Fixed foot of a large robot arm. Datum: axis of the turning column at floor level; x forward, z up; mm.

- Floor: eight M24 anchors at radius 400, in pairs ±7.5° about each diagonal, and four 16 mm guide sleeves at radius 440, on the diagonals.
- Above: a reducer's fixed face at z 240, 300 pilot, twelve M16 threads on a 230 circle. Its oil stands on this face and must be drained with the robot in place.
- Centre: a turning cable sleeve, 95 outside, runs in a 95 x 120 x 12 shaft seal below that face.
- Rear: a connector box on a face at x -440, four M8 at 250 x 110 about z 115; cables pass through 200 x 100. An M6 earth screw goes into the same face at y -120, z 115.
- A 40 mm pin hangs from the column at radius 290, down to z 249. It must be stopped at 170° each way. To find the column's zero, it creeps against an 8 mm calibration pin that is put into the foot at radius 290, 10° from x toward y.
- Loads: 25 kN m tilting in a hard stop, 8 kN m twisting, 1,400 kg.
- The mill covers 700 across.
- 600 a year.

The tilting load sets the stance. It is worst toward a corner, where 25 kN m pulls about 15 kN on each of the two far anchors. M24 takes that easily, and stiffness matters more.

I choose ductile iron, sand cast foot up: a drum 680 mm across with a 25 mm wall, open below, so one large core forms the inside and the screws into the reducer go in from there. Four hollow buttresses with gussets carry the load to the corner feet. The feet reach 347 mm to each side of the axis, inside the mill's travel.

The roof is 34 mm thick under the reducer. A shallow sump, 164 mm across, collects oil round the seal, and a drilled way leads it to an M20 plug in the side. A cast lug at the rear, 58 mm wide at its root and rising to z 272, stops the pin.

CAD program (CadQuery, mm):

```python
"""Base."""

import math
import cadquery as cq

LEAD = 1  # lead-in of seats and pilots
DRAFT = 1.5
CENTRE = (0, 0)


def polar(r, angle, centre=CENTRE):
    return centre[0] + r * math.cos(math.radians(angle)), centre[1] + r * math.sin(math.radians(angle))


def circle_of(count, d, start=0, centre=CENTRE):
    return [polar(d / 2, start + 360 * k / count, centre) for k in range(count)]


def corners(w, h, centre=CENTRE):
    return [(centre[0] + a * w / 2, centre[1] + b * h / 2) for a, b in ((1, -1), (1, 1), (-1, 1), (-1, -1))]


def oblong(w, h, r, centre=CENTRE):
    """An outline is a list of centres, counter-clockwise, and the radius of the circles on them, joined by tangents."""
    return corners(w - 2 * r, h - 2 * r, centre), r


REDUCER_PILOT = 300
CARRIER_BOLTS = circle_of(12, 230, 15)  # M16
DRUM_R, DRUM_Z, DRUM_TOP = 340, 25, 185
BASE_WALL = 25
BASE_TOP, BASE_SEAT, BASE_ROOF = 245, 240, 208
FOOT, FOOT_TOP = 347, 50  # the feet reach 347; the mill's travel ends here
ANCHORS = [polar(400, 45 + 90 * k + a) for k in range(4) for a in (-7.5, 7.5)]
BOX_FRONT = -440
BOX_Z = 115
BOX_SCREWS = corners(110, 250, (BOX_Z, 0))  # (z, y)
TUNNEL = (200, 100, 25)
BASE_EARTH, DRAIN_Z = (BOX_Z, -120), 224
STOP_PIN = (290, 0)
BASE_GAUGE_AT, BASE_GAUGE_Z = polar(STOP_PIN[0], 10), 213
SLEEVE_SEAL = (95, 120, 12)


def wire_of(level, outline, inset=0.0):
    points, r = outline
    normals = [math.degrees(math.atan2(v1 - v0, u1 - u0)) - 90 for (u0, v0), (u1, v1) in zip(points, [*points[1:], points[0]])]
    path = cq.Workplane("XY", origin=(0, 0, level))
    for k, point in enumerate(points):
        sweep = (normals[k] - normals[k - 1]) % 360
        start, middle, end = (polar(r - inset, normals[k - 1] + sweep * t, point) for t in (0, 0.5, 1))
        path = path.lineTo(*start) if k else path.moveTo(*start)
        path = path.threePointArc(middle, end)
    return path.close().val()


def pad(outline, low, high, widest=None, draft=DRAFT, rounding=0):
    """An outline drawn from its widest level to both ends with draft, its top edges rounded."""
    widest = low if widest is None else widest
    slope = math.tan(math.radians(draft))
    wires = [wire_of(z, outline, abs(z - widest) * slope) for z in sorted({low, high, widest})]
    body = cq.Workplane(obj=cq.Solid.makeLoft(wires, True))
    return body.faces(">Z").edges().fillet(rounding) if rounding else body


def spun(profile):
    """A revolved profile of (radius, level) or (radius, level, corner radius)."""
    section = cq.Sketch().polygon([p[:2] for p in [*profile, profile[0]]])
    for r, z, corner in (p for p in profile if len(p) > 2):
        section = section.reset().vertices(cq.selectors.NearestToPointSelector((r, z, 0))).fillet(corner)
    return cq.Workplane("XZ").placeSketch(section.reset()).revolve(360, (0, 0, 0), (0, 1, 0))


def around(body, angles):
    """Copies of a body turned about the z axis."""
    copies = cq.Workplane("XY")
    for angle in angles:
        copies = copies.add(body.rotate((0, 0, 0), (0, 0, 1), angle))
    return copies


SQUARE = [0, 90, 180, 270]
DIAGONAL = [45, 135, 225, 315]

# outside
edge = FOOT - 20
foot = ([(edge, 200), (edge, 296), (296, edge), (200, edge), (140, 250), (250, 140)], 20)
toe = ([(394, -50), (432, 0), (394, 50)], 27)
buttress = pad(oblong(90, 176, 16, (312, 0)), DRUM_Z + 5, DRUM_TOP + 4, draft=2, rounding=6)
for y in (-88, 88):
    gusset = cq.Solid.makeLoft([wire_of(44, oblong(84, 20, 5, (348, y))), wire_of(180, oblong(47, 14, 5, (331.5, y)))])
    buttress = buttress.union(cq.Workplane(obj=gusset))
rib = pad(oblong(96, 20, 8, (282, 0)), 170, 210, draft=4, rounding=3)
box_flange = (
    cq.Workplane("YZ", origin=(BOX_FRONT, 0, BOX_Z))
    .rect(280, 150)
    .extrude(12)
    .edges("|X")
    .fillet(12)
)
gauge_boss = (
    cq.Workplane("XY", origin=(*BASE_GAUGE_AT, 185))
    .circle(16)
    .extrude(BASE_GAUGE_Z - 185, taper=4)
    .faces(">Z")
    .edges()
    .fillet(2)
)

outside = (
    spun([(0, DRUM_Z), (DRUM_R, DRUM_Z), (DRUM_R - 5, DRUM_TOP, 10), (236, 212, 12), (228, BASE_TOP - 5, 5), (172, BASE_TOP - 3), (170, BASE_TOP), (0, BASE_TOP)])
    .union(around(pad(foot, 12, FOOT_TOP, DRUM_Z, 3, 6), SQUARE))
    .union(around(pad(toe, 0, 13, 13, 3), DIAGONAL))
    .union(around(buttress, DIAGONAL))
    .union(around(rib, range(-150, 151, 10)))
    .union(pad(oblong(200, 300, 12, (BOX_FRONT + 102, 0)), DRUM_Z, 200, draft=1, rounding=6))
    .union(box_flange)
    .union(pad(oblong(76, 58, 12, (-STOP_PIN[0], 0)), 190, 272, draft=2, rounding=5))  # stop lug
    .union(pad(oblong(40, 46, 8, (219, 0)), 200, BASE_TOP - 1, draft=2, rounding=1))  # boss of the oil drain
    .union(gauge_boss)
)

# rooms
r = DRUM_R - BASE_WALL
tunnel = (
    cq.Workplane("YZ", origin=(BOX_FRONT - 40, 0, BOX_Z))
    .rect(TUNNEL[0], TUNNEL[1])
    .extrude(-240 - (BOX_FRONT - 40))
    .edges("|X")
    .fillet(TUNNEL[2])
)
rooms = (
    spun([(0, -30), (r, -30), (r - 5, DRUM_TOP - 24, 20), (200, 184, 15), (185, BASE_ROOF - 2, 10), (55, BASE_ROOF - 2), (55, BASE_TOP + 30), (0, BASE_TOP + 30)])
    .union(around(pad(oblong(100, 140, 20, (285, 0)), -28, DRUM_TOP - 20, rounding=14), DIAGONAL))
    .union(tunnel)
    .union(pad(oblong(180, 240, 24, (BOX_FRONT + 116, 0)), -30, 172, rounding=12))
)

# seats of the reducer and the sleeve's seal, with the sump between them
SUMP = BASE_SEAT - 3
pilot_r, seal_r = REDUCER_PILOT / 2, SLEEVE_SEAL[1] / 2
seal_floor = SUMP - SLEEVE_SEAL[2] - LEAD
seats = spun([
    (0, seal_floor),
    (seal_r, seal_floor),
    (seal_r, SUMP - LEAD),
    (seal_r + LEAD, SUMP),
    (82, SUMP),
    (82, BASE_SEAT),
    (pilot_r, BASE_SEAT),
    (pilot_r, BASE_TOP - LEAD),
    (pilot_r + LEAD + 1, BASE_TOP + 1),
    (0, BASE_TOP + 1),
])

result = (
    outside.cut(rooms)
    .cut(seats)
    # anchors
    .copyWorkplane(cq.Workplane("XY", origin=(0, 0, FOOT_TOP + 2)))
    .pushPoints(ANCHORS)
    .cboreHole(30, 46, 4, FOOT_TOP + 3)
    # guide sleeves
    .copyWorkplane(cq.Workplane("XY", origin=(0, 0, FOOT_TOP + 1)))
    .pushPoints(circle_of(4, 880, 45))
    .hole(16, FOOT_TOP + 2)
    # carrier bolts, from below
    .copyWorkplane(cq.Workplane("YX", origin=(0, 0, BASE_ROOF - 4)))
    .pushPoints(CARRIER_BOLTS)
    .cboreHole(17.5, 26, 4, 42)
    # M8 screws of the box
    .copyWorkplane(cq.Workplane("ZY", origin=(BOX_FRONT, 0, 0)))
    .pushPoints(BOX_SCREWS)
    .cboreHole(6.8, 8, 16, 18.5)
    # M6 earth
    .copyWorkplane(cq.Workplane("ZY", origin=(BOX_FRONT, 0, 0)))
    .pushPoints([BASE_EARTH])
    .cboreHole(5, 6, 12, 14)
    # oil drain
    .copyWorkplane(cq.Workplane("XY", origin=(0, 0, SUMP)))
    .pushPoints([(76, 0)])
    .hole(8, SUMP - DRAIN_Z)
    # M20 plug and the drain's cross hole
    .copyWorkplane(cq.Workplane("YZ", origin=(240, 0, 0)))
    .pushPoints([(0, DRAIN_Z)])
    .cboreHole(17.5, 20, 27, 171)
    # its pin meets the one that hangs from the column
    .copyWorkplane(cq.Workplane("XY", origin=(0, 0, BASE_GAUGE_Z)))
    .pushPoints([BASE_GAUGE_AT])
    .hole(8, 14)
)
```
